- Fixed end stop for a robot's turning column, used from both directions.
- Datum: the turning axis and the underside of a 20 mm steel deck, which carries the stop.
- Turntable: its underside is 74 mm above the datum.
- Radial room above the deck: from 366 mm (bearing ring) to 422 mm (dust skirt).
- Striker: a lug on the turntable, opposite the stop at zero. Each of its flanks leans 7° from its own radial centre line. It is 34.4 mm wide at a radius of 370 mm.
- Contact at 166° either way, through a urethane buffer 45 mm across and 56 long, with an M10 stud 12 mm long.
- Load: the drive's peak torque, 4,000 N·m, and an overrun at full speed, 80° a second with 160 kg at a radius of 2,350 mm.
- One per robot, 120 a year.

At 166° the centre lines of lug and stop are 14° apart. If each leans its flank by 7°, the two faces are parallel and the buffer is pressed squarely instead of being bent off its stud. So the stop is a wedge, 34.4 mm wide at a radius of 370 mm and 46.7 at 420.

The buffers sit at a radius of 395 mm and 47 mm above the deck's underside, midway between deck and turntable, with 4.5 mm free above and below. An M10 thread in each flank, 14.5 mm deep, takes the stud.

4,000 N·m at 395 mm is 10 kN, acting 27 mm above the deck. On the narrow end's width that gives under 30 MPa.

An overrun at full speed hits far harder. The 160 kg move at 3.3 m/s and carry 860 J; with the arms and the motor's rotor it is roughly 1,500 J. Urethane keeps its volume: once the buffer has given 17 mm, it is 54 mm thick and jams between deck and turntable. Even if its force rises evenly, it has reached 175 kN by then, and the block's root bears 480 MPa. S355 of this thickness yields at 335 MPa, or 120 kN, so the stop as drawn doesn't withstand an overrun.

Each urethane buffer must therefore give way to a crush tube of mild steel, about 40 mm across with a 3 mm wall, as long as the buffer and on the same stud. It folds at a nearly even force: over 30 mm, 1,500 J and the drive's 10 kN make 60 kN. Before the stop is made, a tube crushed in a press must show that it takes 1,800 J at no more than 120 kN. After an overrun the tube is renewed. The block's weld must be 5 mm deep all round on both faces, where it bears about 190 MPa at 120 kN, and lie in a bevel, clear of the tubes.

The block is 70 mm high. It goes right through the deck, can be welded on both faces, and ends 4 mm under the turntable. Two mitre cuts from 50 mm flat bar make it.

CAD program (FreeCAD, mm):

```python
"""Turn stop. Its origin lies on the turn's axis."""

import math
import FreeCAD as App
import Part
from FreeCAD import Vector


def cos(angle):
    return math.cos(math.radians(angle))


def tan(angle):
    return math.tan(math.radians(angle))


PITCH = {3: 0.5, 4: 0.7, 5: 0.8, 6: 1, 8: 1.25, 10: 1.5, 12: 1.75, 16: 2}
TAP_DRILL = {3: 2.5, 4: 3.3, 5: 4.2, 6: 5, 8: 6.8, 10: 8.5, 12: 10.2, 16: 14}
DRILL_POINT = 140
SEAT = 1  # depth of the seats that are milled into plate
PLATE_T = 20
TURN_BUFFER_H = 56  # urethane, on an M10 stud
FLOOR_T = 15
DRUM_H = 386
DECK_Z = FLOOR_T + DRUM_H
DECK_TOP = DECK_Z + PLATE_T
RING_H = 56
RING_Z = DECK_TOP - SEAT
STOP_R, STOP_W, STOP_H, STOP_LEAN, STOP_THREAD = 395, 50, 70, 7, 14.5
TABLE_Z = RING_Z + RING_H - SEAT


def drilled(shape, point, inward, d, depth):
    """A blind hole that ends in the drill's point."""
    shape = shape.cut(Part.makeCylinder(d / 2, depth, point, inward))
    tip = Part.makeCone(d / 2, 0, d / 2 / tan(DRILL_POINT / 2), point + inward * depth, inward)
    return shape.cut(tip)


def tapped(shape, point, inward, m, depth):
    """A blind thread, drilled two pitches deeper than it is tapped."""
    shape = shape.cut(Part.makeCylinder(m / 2, depth, point, inward))
    return drilled(shape, point, inward, TAP_DRILL[m], depth + 2 * PITCH[m])


def stop_half(r):
    return r * tan(STOP_LEAN) - TURN_BUFFER_H / 2 / cos(STOP_LEAN)


def stop_corners():
    """The section of the stop."""
    near, far = STOP_R - STOP_W / 2, STOP_R + STOP_W / 2
    return [Vector(way * stop_half(r), r, 0) for way, r in ((-1, near), (1, near), (1, far), (-1, far))]


def stop_seat(side):
    """The middle of a buffer's seat, and the direction into the stop."""
    lean = App.Rotation(Vector(0, 0, 1), -side * STOP_LEAN)
    point = lean.multVec(Vector(-side * TURN_BUFFER_H / 2, STOP_R, STOP_BUFFER_Z))
    return point, lean.multVec(Vector(-side, 0, 0))


STOP_BUFFER_Z = (DECK_TOP + TABLE_Z) / 2 - DECK_Z
STOP_SEATS = [stop_seat(side) for side in (1, -1)]

corners = stop_corners()
stop = Part.Face(Part.makePolygon(corners + corners[:1])).extrude(Vector(0, 0, STOP_H))
for point, inward in STOP_SEATS:
    stop = tapped(stop, point, inward, 10, STOP_THREAD)

result = stop
Part.show(result)
```
